The turning top of a drone's outrunner motor joins magnets, shaft and propeller. Datum: the upper bearing's top face, z up along the shaft.

- Bearing: the part stands on its inner ring, 15 bore, 19.2 outside.
- Shaft: 15.04 diameter, pressed in from above; its collar, 19 x 1.7, ends at z = 15.7.
- Magnet ring: 100 bore, 104 outside, top at z = 5, glued on. It runs 0.5 mm from the stator, so it must be centred.
- Propeller plate: on z = 16, four M4 screws at (±9, ±11).
- A flat disc, 110 across, at z = 11: six M3 screws on a 44 radius.
- Thrust 250 N upward, torque to 15 N m, about 3300 rpm.
- The windings below need moving air.
- 8,000 yearly; dust and rain.

Centring decides the process: vanes and holes can stay as cast, but bore, spigot and faces must share one axis. So it is die-cast in A380, then turned.

A 38 mm boss carries the propeller plate. The shaft's collar sits in a recess in its top, so thrust pushes the bell against the collar and can't draw it off the shaft. The boss is hollow underneath to keep the casting even, with a column left round each M4 thread.

From the boss a 2.5 mm web runs out to the magnets, where a 3 mm spigot, 0.04 under the ring's bore, centres them while the glue sets. Six 15 mm holes pierce the web. Above it stand 18 radial vanes, 3.5 mm high; closed by the flat disc, they throw air outward and draw it up past the windings.

CAD program (FreeCAD, mm):

```python
"""Motor bell. Carries the magnet ring and the propeller; its vanes draw air through the windings.
Here z counts from 31 mm below the datum: the upper bearing's top face is at z = 31."""

import math
import FreeCAD as App
import Part
from FreeCAD import Vector

Z = Vector(0, 0, 1)


def tan(degrees):
    return math.tan(math.radians(degrees))


def polar(radius, degrees):
    return radius * math.cos(math.radians(degrees)), radius * math.sin(math.radians(degrees))


def four(u, v):
    return [(u, v), (-u, v), (-u, -v), (u, -v)]


CARRIER_H = 31
MOTOR_BEARING = (15, 28, 7, 19.2)  # 6902, C3: bore, outside, width, inner ring's outside
MOTOR_D = 104
YOKE_BORE = 100
BELL_Z, BELL_T, BELL_SPIGOT, BELL_BOSS_D, BELL_TOP, VANES, VANE_H, BELL_VENTS = 36, 2.5, 3, 38, 47, 18, 3.5, 6
FAN_Z = BELL_Z + BELL_T + VANE_H
FAN_SCREWS = [polar(44, 30 + 60 * k) for k in range(6)]
SHAFT_COLLAR_D = 19
SHAFT_COLLAR_T = 2
HOLDER_SCREWS = four(9, 11)
# position, diameter, depth
BELL_HOLES = [*[(Vector(x, y, BELL_TOP), 4, 13) for x, y in HOLDER_SCREWS], *[(Vector(x, y, FAN_Z), 3, 7.5) for x, y in FAN_SCREWS]]


def outward(x, y):
    """Angle of a point about the z axis."""
    return math.degrees(math.atan2(y, x))


def round_pad(d, x, y, z, height, draft):
    """Round pad that narrows upwards by the draft; its seam faces away from the z axis."""
    pad = Part.makeCone(d / 2, d / 2 - height * tan(draft), height)
    pad.Placement = App.Placement(Vector(x, y, z), App.Rotation(Z, outward(x, y)))
    return pad


def rectangle(x0, x1, y0, y1, z):
    return Part.makePolygon([Vector(x0, y0, z), Vector(x1, y0, z), Vector(x1, y1, z), Vector(x0, y1, z), Vector(x0, y0, z)])


bore, top, spigot = MOTOR_BEARING[0] / 2, BELL_Z + BELL_T, YOKE_BORE / 2 - 0.02

# Fillet between the boss and the disc
fillet_r = 1
boss_top = Vector(BELL_BOSS_D / 2, 0, BELL_TOP)
corner = Vector(BELL_BOSS_D / 2 + 0.4, 0, top)
way_in, way_out = (corner - boss_top).normalize(), Vector(1, 0, 0)
angle = way_in.getAngle(way_out)
run = fillet_r * math.tan(angle / 2)
start, end = corner - way_in * run, corner + way_out * run
middle = corner + (way_out - way_in).normalize() * (fillet_r / math.cos(angle / 2) - fillet_r)

# Corners (radius, z), from the fillet outwards and back to the boss
profile = [(MOTOR_D / 2 - 0.2, top), (MOTOR_D / 2, BELL_Z),
           (spigot, BELL_Z), (spigot, BELL_Z - BELL_SPIGOT), (spigot - 2, BELL_Z - BELL_SPIGOT), (spigot - 2.3, BELL_Z),
           (16.5, BELL_Z), (16, BELL_TOP - 4.5), (11.2, BELL_TOP - 4.5), (10.6, CARRIER_H + 1), (9.5, CARRIER_H),
           (bore, CARRIER_H), (bore, BELL_TOP - SHAFT_COLLAR_T),
           (SHAFT_COLLAR_D / 2 + 0.2, BELL_TOP - SHAFT_COLLAR_T), (SHAFT_COLLAR_D / 2 + 0.2, BELL_TOP)]
outline = Part.makePolygon([end, *[Vector(r, 0, z) for r, z in profile], boss_top, start])
wire = Part.Wire([Part.Arc(start, middle, end).toShape(), *outline.Edges])
bell = Part.Face(wire).revolve(Vector(0, 0, 0), Z, 360)
# The seam lies inside a screw pad
bell = bell.rotated(Vector(0, 0, 0), Z, outward(*HOLDER_SCREWS[0]))

pads = [round_pad(8, x, y, BELL_Z, BELL_TOP - BELL_Z - 3, -2) for x, y in HOLDER_SCREWS]

by = VANE_H * tan(3)
vane = Part.makeLoft([rectangle(39, MOTOR_D / 2 - 0.8, -0.9, 0.9, top),
                      rectangle(39 + by, MOTOR_D / 2 - 0.8 - by, -0.9 + by, 0.9 - by, FAN_Z)], True, True)
pads += [vane.rotated(Vector(0, 0, 0), Z, 10 + k * 360 / VANES) for k in range(VANES)]
pads += [round_pad(7, x, y, top, VANE_H, 3) for x, y in FAN_SCREWS]
bell = bell.multiFuse(pads).removeSplitter()

vents = [round_pad(15, *polar(30, k * 360 / BELL_VENTS), BELL_Z, BELL_T, -4) for k in range(BELL_VENTS)]
holes = [Part.makeCylinder(d / 2, depth + 0.5, at - Z * depth) for at, d, depth in BELL_HOLES]
result = bell.cut(vents + holes).removeSplitter()
Part.show(result)
```
